This is the outer shell of a chilled cabinet's door that turns on its right edge. Datum: the middle of the door's bottom edge, and the plane where the gasket seals.

A pull strip, 416 wide, closes the top, with its underside at 522 high. Its lip hangs down to 505.5, and the lip's inner face is 51.5 in front of the sealing plane. Fingers need 20 mm behind that lip. The gasket's plastic frame, 414.5 x 522 outside, lies on the door's rear, 14.5 in front of the sealing plane. A channel 12 wide runs all round it, sunk into the foam to 20.5 in front of that plane; along the top it lies between 499.5 and 511.5 high.

The door turns on an 8 mm pin, 197.5 to the right and 34 in front. The pin's bush, 11 mm in diameter, snaps into a 1.5 mm plate welded inside the bottom.

Foam fills the shell. The worktop's edge is 70 in front, and the door should stay behind it. Kitchens wash it daily. Quantity: 4,000 a year.

Daily washing and the welded pull point to stainless 304. Foam supports the sheet, so 0.76 mm is enough.

The front stands 53 forward, level with the pull. Near the top it steps back to 28, which leaves 23.5 mm behind the lip for fingers. The step begins at 461.5 high, slopes back to 483.5 and goes straight up to the pull. It costs insulation there: only about 13 mm of foam remains in the neck, and only 6.7 mm where the frame's channel runs across it.

The shell is laser cut and folded. Its sides turn in by 10 at the rear, to give the gasket's frame a flat seat, and the bottom runs back past that frame's edge. The hole round the lower bush is 12 mm, so that the 11 mm hole in the plate alone locates it. Seams along the bottom and beside the neck are TIG welded and ground, which keeps foam in and water out.

CAD program (OpenSCAD, mm):

```openscad
// Right door skin.

$fn = 96;

SKIN = 0.76;
PLATE = 1.52;
DOOR_W = 416;
DOOR_H = 523.5;
DOOR_FRONT = -53;
DOOR_NECK = -28;
DOOR_REAR = -14.5;
NECK_H = 40;
SHOULDER_H = 62;
RETURN = 10;
GASKET_T = 13;
PIVOT_X = DOOR_W / 2 - 10.5;
PIVOT_Y = -34;
BUSH_D = 11;

x = DOOR_W / 2;
top = DOOR_H - PLATE;
shoulder = DOOR_H - SHOULDER_H;

front = DOOR_FRONT + 2 * SKIN;
rear = DOOR_REAR - 2 * SKIN;
edge = [
    [front, 2 * SKIN], [rear, 2 * SKIN], [rear, top - PLATE], [rear - PLATE, top],
    [DOOR_NECK, top], [DOOR_NECK, DOOR_H - NECK_H], [front, shoulder + 1]
];

function left_normal(a, b) = [a.y - b.y, b.x - a.x] / norm(b - a);

// Section of a bent sheet. The corners trace one of its faces, and the metal lies to their left.
module fold(corners, t) {
    last = len(corners) - 1;
    normals = [for (i = [1:last]) left_normal(corners[i - 1], corners[i])];

    // each ray is [centre, radius of the traced face, direction across the sheet]
    rays = [
        [corners[0], 0, normals[0]],
        for (i = [1:last - 1])
            let (
                m = normals[i - 1],
                n = normals[i],
                turn = atan2(cross(m, n), m * n),
                radius = turn > 0 ? -2 * t : t,
                centre = corners[i] - (m + n) * (radius / (1 + m * n)),
                start = atan2(m.y, m.x),
                steps = ceil($fn * abs(turn) / 360)
            )
            for (k = [0:steps])
                let (a = start + turn * k / steps)
                [centre, radius, [cos(a), sin(a)]],
        [corners[last], 0, normals[last - 1]]
    ];

    face = [for (q = rays) q[0] + q[1] * q[2]];
    other = [for (i = [len(rays) - 1:-1:0]) rays[i][0] + (rays[i][1] + t) * rays[i][2]];
    polygon(concat(face, other));
}

// Extrudes a section drawn in y and z along x.
module along_x(start, end) {
    translate([start, 0, 0])
        rotate([90, 0, 90])
            linear_extrude(end - start)
                children();
}

// Extrudes a section drawn in x and y upwards.
module along_z(start, end) {
    translate([0, 0, start])
        linear_extrude(end - start)
            children();
}

difference() {
    union() {
        // the seams along the bottom and beside the neck are TIG welded and ground
        along_x(-(x - 2 * SKIN), x - 2 * SKIN)
            fold([
                [DOOR_REAR - 2 * PLATE, top], [DOOR_NECK, top],
                [DOOR_NECK, DOOR_H - NECK_H], [DOOR_FRONT, shoulder],
                [DOOR_FRONT, 0], [-GASKET_T, 0]
            ], SKIN);
        along_z(2 * SKIN, shoulder - 1)
            fold([[-x, DOOR_NECK], [-x, DOOR_FRONT], [x, DOOR_FRONT], [x, DOOR_NECK]], SKIN);

        for (s = [0, 1])
            mirror([s, 0, 0]) {
                // side
                along_x(x - SKIN, x)
                    polygon(edge);
                // lip
                along_z(2 * SKIN, DOOR_H - RETURN - 0.5)
                    fold([[x, DOOR_NECK], [x, DOOR_REAR], [x - RETURN, DOOR_REAR]], SKIN);
            }
    }

    translate([PIVOT_X, PIVOT_Y, 0])
        cylinder(d = BUSH_D + 1, h = 8, center = true);
}
```
